A dish positioner needs a cam that opens one of two limit switches when the output shaft runs past 75° from its middle position, about a degree later. The switch must then stay pressed as far as the hard stop at 80°.

Datum: the top face of the worm wheel's rim, and the wheel's axis. The wheel's hub, 31 mm in diameter, rises from that face. An 8 mm pin crosses it 6 mm up and stands 2 mm proud on both sides; it is pressed in after the cam is on.

The switches point inward at 65° and 115°, measured from the direction square to the pin. Their plungers are 4.85 mm up, with free tips at radius 20.6. They trip at 0.8 mm and bottom at 2 mm. A circuit board lies 7.5 mm above the rim face.

Forces are a few newtons. Grease, −25 to +70 °C, 30,000 a year.

With only switch plungers to push, this can be a light moulding. Acetal slides well on them and doesn't mind grease.

It is a ring with walls of 1.7 to 1.8 mm that drops over the hub, 6.7 mm tall to stay under the board. Two slots, 8.1 mm wide and open at the top, take the pin's proud ends. The pin goes in last, so it both keys the cam and holds it down on the rim, with no other fastening. But the slots are alike, so the cam also fits half a turn round, and the switches would then open at about 39° instead of 76°. So the pin is pressed in a jig that takes the wheel by the stop lug under its rim, which fits only one way round. Before the cam goes on, a stop swings in over the rim at 18.5°, where a lobe would lie if the cam were half a turn round. The slots then line up with the pin's hole only when the lobes lie on the side away from the switches.

Two lobes rise to about radius 22.1. That presses a plunger 1.5 mm: well past the 0.8 mm trip point, and short of the 2 mm end. At mid-travel they stand at −18.5° and 198.5°, 83.5° of rotation from their switches. The crests are rounded: a plunger trips about 7.5° before the middle, and at the 80° stop it is 3.5° from it, still pressed about 1.4 mm.

The lobes are hollow, which keeps the wall even and avoids sink marks.

The model, in CadQuery:

```python
"""Limit cam. A ring on the wheel's hub, keyed by the cross pin; each lobe trips its switch a degree past the travel.
The top face of the wheel's rim is at z = 25, and the pin runs along y."""

import math
import cadquery as cq

TRAVEL = 75  # of the output, each way
SEAM_Z = 19
DRAFT = 2
SHUT_OFF = 3
WORM_Z = SEAM_Z
WHEEL_W = 12
WHEEL_HUB_R = 15.5
WHEEL_PIN_D = 8
WHEEL_PIN_Z = 31
CAM_WALL, CAM_TOP, CAM_LOBE_R, CAM_FLAT, CAM_RAMP, CAM_OVERRUN = 2, 31.7, 22.1, 5, 29, 3.5
LIMIT_ANGLES = (65, 115)


def sin(degrees):
    return math.sin(math.radians(degrees))


def cos(degrees):
    return math.cos(math.radians(degrees))


def tan(degrees):
    return math.tan(math.radians(degrees))


def polar(r, angle):
    return (r * cos(angle), r * sin(angle))


def cone(x, y, r, tip, root, draft=DRAFT):
    """A round boss or core along z: radius r at its tip, wider at its root."""
    height = abs(tip - root)
    solid = cq.Solid.makeCone(r + height * tan(draft), r, height, cq.Vector(x, y, root), cq.Vector(0, 0, tip - root))
    return cq.Workplane(obj=solid)


WHEEL_HIGH = WORM_Z + WHEEL_W / 2
CAM_FOOT, CAM_BORE_R = WHEEL_HIGH, WHEEL_HUB_R + 0.1
CAM_LOBES = (LIMIT_ANGLES[0] - TRAVEL - CAM_OVERRUN - CAM_FLAT, LIMIT_ANGLES[1] + TRAVEL + CAM_OVERRUN + CAM_FLAT)


def lobe_profile(root, crest, ramp):
    """A lobe that points along x."""
    points = [polar(r, b) for r, b in ((root, -ramp), (crest, -CAM_FLAT), (crest, CAM_FLAT), (root, ramp))]
    return cq.Sketch().polygon(points + points[:1])


def add_lobes(body, profile):
    """The body with a lobe of this profile at each of the cam's angles."""
    lobe = (
        cq.Workplane("XY", origin=(0, 0, CAM_FOOT))
        .placeSketch(profile)
        .extrude(CAM_TOP - CAM_FOOT, taper=0.6)
    )
    for a in CAM_LOBES:
        body = body.union(lobe.rotate((0, 0, 0), (0, 0, 1), a))
    return body


def cam_room():
    """The limit cam's bore and the hollows of its lobes."""
    crest, ramp = CAM_LOBE_R - CAM_WALL, CAM_RAMP - 5
    bore = cone(0, 0, CAM_BORE_R, CAM_TOP, CAM_FOOT, SHUT_OFF)
    return add_lobes(bore, lobe_profile(CAM_BORE_R - 1, crest, ramp))


crest = CAM_LOBE_R + 0.15
lobe = lobe_profile(CAM_BORE_R + 1, crest, CAM_RAMP).vertices(">X").fillet(4).reset()
cam = add_lobes(cone(0, 0, CAM_BORE_R + CAM_WALL - 0.2, CAM_TOP, CAM_FOOT, 2), lobe)
cam = cam.cut(cam_room())

# the slots are alike; the pin's jig keeps the cam from sitting half a turn round
slots = (
    cq.Workplane("XZ")
    .center(0, WHEEL_PIN_Z + 5)
    .slot2D(10 + WHEEL_PIN_D + 0.1, WHEEL_PIN_D + 0.1, 90)
    .extrude(CAM_LOBE_R, both=True)
)

result = cam.cut(slots)
```
